On a scissor lift for 4 t packs, each inner arm needs a pivot at both ends that carries it in a dry-running bush. Measured outward from the arm's inner face, the arm is 25 mm thick with a 50.5 mm hole. The bush starts at 77.5 mm, is 24 mm long with a 50 mm bore, bears up to 140 MPa, and sits in a block or a wheel. A channel's web closes the space at 102.5 mm; its flanges, 100 mm apart, reach in to 52.5 mm. At the floor end a 101.6 × 10 mm tube, in line with the pivots, is welded between the two inner arms. The worst working load is 87 kN across the pivot at the floor end, with slow swinging at every pack. Make 24 a year.

The bush's middle stands 64.5 mm out from the arm, so the 87 kN bends the pivot hard just where it leaves the plate. That moment is 5.6 kN m. A plain 50 mm pin would reach about 457 MPa there and yield. I therefore turn a stub from S355 with an 80 mm collar between arm and bush, which brings the stress down to 112 MPa.

The root is 50.3 mm in diameter and 25 mm long. It fills the arm's hole, and a weld round the collar passes the moment through the arm to the tube behind it. About the middle of the arm's thickness, 77 mm from the bush's middle, the moment is 87 × 0.077 = 6.7 kN m, and the tube bends at about 111 MPa. The arm alone, 25 mm thick and 114 mm deep at the collar's edge, would reach about 564 MPa and yield. The collar is 52 mm long and leaves 0.5 mm before the bush. The seat is 49.92 mm and 24 mm long; bending at its shoulder is about 89 MPa, and the bush, which bears on 22.5 mm of it between the gap and the end's chamfer, carries 87,000 / (50 × 22.5) = 77 MPa of its 140. The end stops 1.5 mm short of the channel's web.

CAD program (CadQuery, mm):

```python
"""Lift inner stub."""

import cadquery as cq

HEAVY_CHANNEL = (60, 120, 10)
PIN_PLAY = 0.08
ARM_PLATE = 25
HALF = 480
PIN = 50
GAPS = (0.5, 2)
COLLAR = 80


def arm_face(inner):
    """From the lift's middle to the inside face of an arm."""
    return HALF - HEAVY_CHANNEL[0] - GAPS[1] - ARM_PLATE - inner * (ARM_PLATE + GAPS[0])


def block_face():
    return HALF - HEAVY_CHANNEL[2] - ARM_PLATE


inner = True
lead_in = 1

collar = block_face() - arm_face(inner) - ARM_PLATE - 0.5

result = (
    cq.Workplane("XY")
    .circle((PIN + 0.3) / 2)
    .extrude(ARM_PLATE)
    .faces(">Z")
    .workplane()
    .circle(COLLAR / 2)
    .extrude(collar)
    .faces(">Z")
    .workplane()
    .circle((PIN - PIN_PLAY) / 2)
    .extrude(ARM_PLATE - 1)
    .faces("<Z or >Z")
    .edges()
    .chamfer(lead_in)
)
```
